Design the wall that closes the rear bay of a drone's body, lets warm air out and holds two control antennas. Origin on the aircraft's vertical axis at mid-height; x points out through the wall.

- Two arm clamps flank it, on arms at ±30 degrees to x. Their flat sides lie 20 mm from the arms' centre lines and end 127.5 mm out. Each has two M3 threads, 122 mm out and at z = ±6.
- Plates close the bay at z = ±16. Their edge lies at x = 137.5 up to y = ±27, then slants in to x = 126.4 at y = ±37.2.
- Two posts, 5.5 mm across, join the plates at x = 133.5 and y = ±15.
- Free area for air: at least 200 mm².
- A video lead with a 6 mm plug passes at y = 0, z = 6.5.
- Each antenna has a round stem, 3 mm across and 20 mm long. It lies parallel to its arm, 26 mm from the arm's centre line toward the wall's middle, at z = 12. The stem starts 134.5 mm out.
- The wall's screws stay reachable with the antennas fitted.
- 100 a year, outdoors.

With a hundred a year, and holes in five directions, this is a print in PA12. The panel is 2 mm thick with three shallow ribs, and ends in flanges that seat on the clamps with two screws each.

The vents are slots of 6 x 3 mm in two rows of seven, set in the flat strips between the ribs so that the ribs stay whole. The middle one of the upper row becomes a 6.5 mm hole, which passes the video lead's plug. Thirteen slots of 16 mm² and that hole give about 240 mm².

Each antenna stem slides into a 3.2 mm bore that runs on through the wall, so its cable continues straight into the body. A 7 mm boss lengthens the bore outward. It begins 125.5 mm out along the arm, just past the screw recess, which ends at 125.1 mm. A key therefore still reaches the screw beside it. It must be an angled key: the posts stand almost in line with the screws and stop a straight driver. They leave about 26 mm in front of a button head, and the short arm of a 2 mm key takes about 18 mm.

The model, in build123d:

```python
"""Rear wall."""

import math
from build123d import *

SIDES = (1, -1)
PLATE_T, BODY_GAP, BELLY_Z = 2, 32, 6
FLOOR_Z = BELLY_Z + PLATE_T
ARM_Z = FLOOR_Z + BODY_GAP / 2
M3_CLEAR = 3.4
EAR_HALF = 25
FLAT_R = 119
FLAT_HALF = 33.5
BLOCK_FACE = 127.5
BLOCK_W = 40
WALL_SCREW_R, WALL_SCREW_DZ, WALL_FLANGE, HEAD_RECESS_D = 122, 6, 3, 6.2
WALL_INSET, WALL_T, WALL_END_R, RIB_H, WALL_PLAY = 0.5, 2, 116, 1.5, 0.25
RIB_EDGE, RIB_MIDDLE, RIB_SLOPE = 3.5, 2, 2
WALL_VENT, WALL_VENT_PITCH, WALL_VENTS, PIGTAIL_HOLE, PIGTAIL_Z = (6, 3), (6, 13), 7, 6.5, 30.5  # the hole passes an MMCX plug
WHIP_T = 26
WHIP_Z = 36
WHIP_STEM = (3, 20)
HOLDER_D, HOLDER_SPAN = 7, (124, 131.5)
UP = (Align.CENTER, Align.CENTER, Align.MIN)
DOWN = (Align.CENTER, Align.CENTER, Align.MAX)
CUT = Mode.SUBTRACT


def polar(angle, r, t=0):
    """The point r out along the direction at that angle, and t to its left."""
    c, s = math.cos(math.radians(angle)), math.sin(math.radians(angle))
    return (r * c - t * s, r * s + t * c)


def both_sides(half):
    """A closed outline from its half at y > 0."""
    return half + [(x, -y) for x, y in reversed(half)]


def wall_panel():
    """A ribbed wall that fills the bay at +x between two root blocks. The origin is on the aircraft's axis."""
    crest, side = FLAT_R - WALL_INSET, BLOCK_W / 2
    face, height = crest - RIB_H, BODY_GAP - 2 * WALL_PLAY
    inside = face - WALL_T
    heel = (inside - WALL_END_R * math.cos(math.radians(30))) * 2
    half = [(face, FLAT_HALF - 3), polar(30, BLOCK_FACE, -EAR_HALF + WALL_INSET), polar(30, BLOCK_FACE, -side),
            polar(30, WALL_END_R, -side), polar(30, WALL_END_R, -heel)]
    with BuildPart() as wall:
        with BuildSketch() as plan:
            Polygon(*both_sides(half), align=None)
            fillet(plan.vertices().group_by(Axis.X)[-1], 2)
        extrude(amount=height / 2, both=True)
        with BuildSketch(Plane.XZ):
            Polygon((inside, RIB_MIDDLE / 2 + RIB_SLOPE), (face, RIB_MIDDLE / 2 + RIB_SLOPE), (crest, RIB_MIDDLE / 2),
                    (crest, 0), (inside, 0), align=None)
            Polygon((inside, height / 2), (crest, height / 2), (crest, height / 2 - RIB_EDGE),
                    (face, height / 2 - RIB_EDGE - RIB_SLOPE), (inside, height / 2 - RIB_EDGE - RIB_SLOPE), align=None)
            mirror(about=Plane.XZ)
        extrude(amount=FLAT_HALF + 1, both=True)
        for s in SIDES:
            for z in SIDES:
                seat = Plane((*polar(s * 30, WALL_SCREW_R, -s * (side + WALL_FLANGE)), z * WALL_SCREW_DZ), z_dir=(*polar(s * 30, 0, -s), 0))
                with Locations(seat):
                    Cylinder(HEAD_RECESS_D / 2, 25, align=UP, mode=CUT)
                    Cylinder(M3_CLEAR / 2, WALL_FLANGE, align=DOWN, mode=CUT)
    return wall.part


with BuildPart() as wall:
    add(wall_panel())
    with BuildSketch(Plane.YZ.offset(FLAT_R)):  # air and the pigtail's way
        with GridLocations(*WALL_VENT_PITCH, WALL_VENTS, 2):
            SlotOverall(*WALL_VENT, rotation=90)
        with Locations((0, PIGTAIL_Z - ARM_Z)):
            Circle(PIGTAIL_HOLE / 2)
    extrude(amount=-6, mode=CUT)
    for s in SIDES:  # holders of the control antennas
        mouth = Plane((*polar(s * 30, HOLDER_SPAN[1], -s * WHIP_T), WHIP_Z - ARM_Z), z_dir=(*polar(s * 30, 1), 0))
        with Locations(mouth):
            Cylinder(HOLDER_D / 2, HOLDER_SPAN[1] - HOLDER_SPAN[0] - 1.5, align=DOWN)
            Cylinder(WHIP_STEM[0] / 2 + 0.1, 24, align=DOWN, mode=CUT)

result = wall.part
```
